This part joins the mast of a self-propelled pallet wrapper to its chassis. Heights are from the floor, and widths from the mast's middle. The mast's flat front is 210 mm wide, starts at 50 mm, and has M10 threads at ±70 mm, at heights of 212, 350 and 520 mm. On the other side the part meets the rear edge of a steel deck, 279 to 287 mm high, and two upright steel stays, 8 mm thick, at ±92 mm, which rise from the deck to 550 mm. The worst load comes when the whole machine hangs by the mast's top from a crane: 2.5 kN of chassis, with 1.1 kN m that pulls the part's upper end off the mast. It works indoors; 300 are needed a year.

The joint has to carry 1.1 kN m and come apart for service, and its neighbours on the chassis side are steel edges. A flat S235 plate, laser-cut and welded to deck and stays, does this without any machining.

It is as wide as the mast, 210 mm, so both stays land on it. It runs from 105 to 560 mm, which leaves 107 mm below the lowest screws. If the joint pivots on that lower edge, the two top screws take about 0.9 kN each, little for M10.

The plate is 12 mm thick. The upper four screws lie only 18 mm from the stays' inner faces, so it hardly bends between them. Six 11 mm holes leave 1 mm of play for the mast's threads. The corners are rounded to 8 mm.

The model, in build123d:

```python
"""Mast plate."""

import math
from build123d import *

MAST_PLATE_T, MAST_PLATE_FOOT, MAST_PLATE_TOP, MAST_BOLT_Y, MAST_BOLT_Z = 12, 105, 560, 70, (212, 350, 520)
MAST_W = 210
CLEAR = {3: 3.4, 4: 4.5, 5: 5.5, 6: 6.6, 8: 9, 10: 11, 12: 13.5}
SIDES = (-1, 1)


def sin(a):
    return math.sin(math.radians(a))


def tan(a):
    return math.tan(math.radians(a))


def outline(corners):
    """A face through corners (u, v), or (u, v, radius) where they are rounded."""
    turns = []
    for before, corner, after in zip(corners[-1:] + corners[:-1], corners, corners[1:] + corners[:1]):
        point, radius = Vector(*corner[:2]), corner[2] if len(corner) > 2 else 0
        back, on = ((Vector(*other[:2]) - point).normalized() for other in (before, after))
        half = back.get_angle(on) / 2
        turns.append((point + back * radius / tan(half), point + (back + on).normalized() * radius * (1 / sin(half) - 1), point + on * radius / tan(half)) if radius else (point,))
    edges = [Edge.make_three_point_arc(*turn) for turn in turns if len(turn) == 3]
    edges += [Edge.make_line(a[-1], b[0]) for a, b in zip(turns, turns[1:] + turns[:1]) if (a[-1] - b[0]).length > 1e-6]
    face = Face(Wire(edges))
    return face if face.normal_at().Z > 0 else -face


def oblong(u0, u1, v0, v1, radius=0):
    return outline([(u0, v0, radius), (u1, v0, radius), (u1, v1, radius), (u0, v1, radius)])


END_VIEW = Plane.YZ  # sketches in (y, z); they are extruded toward +x

with BuildPart() as plate:
    with BuildSketch(END_VIEW):
        add(oblong(-MAST_W / 2, MAST_W / 2, MAST_PLATE_FOOT, MAST_PLATE_TOP, 8))
        with Locations(*[(side * MAST_BOLT_Y, z) for side in SIDES for z in MAST_BOLT_Z]):
            Circle(CLEAR[10] / 2, mode=Mode.SUBTRACT)
    extrude(amount=MAST_PLATE_T)

result = plate.part
```
